- Job: hold an inductive switch that tells a lift's control when the carriage is at the end of its travel. There is one at the bottom and one at the top.
- Switch: threaded M8 body, 50 mm long, with a lock nut 13 mm across flats. It senses metal up to 2 mm away and is set at 1 mm.
- Mast: a 40 mm square steel tube. Its side face is 20 mm from the switch's axis, and the axis is level and parallel to that face.
- Carriage: its flat back passes 29 mm in front of the mast's front face.
- Load: a 50 N push along the switch while it is being set.
- The gap must be adjustable and must stay put as the lift runs.

The lift is inside a cabinet that stands outdoors and has a trapdoor in its roof. 200 are needed a year.

The switch already has a thread along its whole body, so the holder can be a tapped tab: turning the switch sets the gap, and its nut locks it. No slot or bracket is needed.

The tab is laser cut from 6 mm S235, tapped M8 and welded by its short edge to the mast's side. It is then painted with the mast, its thread plugged, because damp air comes in at the trapdoor. It measures 32 x 24 mm. From the axis, 20 mm reach the mast, and 12 mm on the other sides leave a full seat for the nut, which is about 15 mm across its corners.

A push of 50 N at 20 mm gives 1 N m. Over a 24 x 6 mm section that is 7 MPa, so the tab won't bend while the switch is being set.

The part in FreeCAD (millimetres):

```python
"""Limit lug."""

import FreeCAD as App
import Part
from FreeCAD import Vector

TUBE = 40
MAST_X = 100
LUG_T = 6
LIFT_SWITCH_X = 60


def block(x0, x1, y0, y1, z0, z1):
    return Part.makeBox(x1 - x0, y1 - y0, z1 - z0, Vector(x0, y0, z0))


part = block(-12, MAST_X - TUBE / 2 - LIFT_SWITCH_X, -12, 12, -LUG_T, 0)
part = part.cut(Part.makeCylinder(8 / 2, LUG_T, Vector(0, 0, -LUG_T)))

result = part
Part.show(result)
```
